Bundles of 10 kV leads cross over an earthed steel clamp inside an oil-filled transformer, and something must hold them off it. They need 30 mm of distance to steel. The bundles are 15 mm thick, are taped down, and cross about 125 to either side of the middle.

The clamp's top is a flat flange, 45 wide. Two M8 studs stand on it, 200 to each side of the middle, 55 high and 18 from the flange's free edge. Each has a weld collar at its foot, 11 across and 2.5 high. Steel straps cross the flange from 270 outward. The leads weigh little, but the oil reaches 100 °C, and the piece is vacuum-dried before filling. 1,200 a year.

The piece has to insulate in oil, take tape and survive drying. Planed beech does all three, soaks up oil and only needs a saw and a drill.

It is 40 high, so the leads lie 40 above the flange where 30 is asked, which leaves something for shrinkage and a loose bundle. At 30 wide, centred on the studs, it stays 3 mm inside the flange's free edge. The length is 450: 25 mm of wood beyond each stud against splitting, and 45 mm to the straps. The bundles cross 75 mm inside the studs, well clear of their nuts.

The holes are 9 mm for M8, so the wood can move as it dries. Underneath they are countersunk to 18, which clears the weld collars and lets the rail sit flat. The studs stand 15 above it for washer and nut.

CAD program (CadQuery, mm):

```python
"""Top rail. Carries the tap leads over the back clamp. The countersinks clear the studs' weld collars."""

import cadquery as cq

CLEAR = {5: 5.5, 6: 6.6, 8: 9, 10: 11, 12: 13.5, 16: 17.5}
RAIL_H = 30
SPACER_D = 18
TOP_RAIL_L = 450
TOP_RAIL_H = 40
TOP_RAIL_STUD_X = 200

result = (
    cq.Workplane("XY")
    .box(TOP_RAIL_L, RAIL_H, TOP_RAIL_H, centered=(True, True, False))
    .faces("<Z")
    .workplane()
    .pushPoints([(-TOP_RAIL_STUD_X, 0), (TOP_RAIL_STUD_X, 0)])
    .cskHole(CLEAR[8], SPACER_D, 90)
)
```
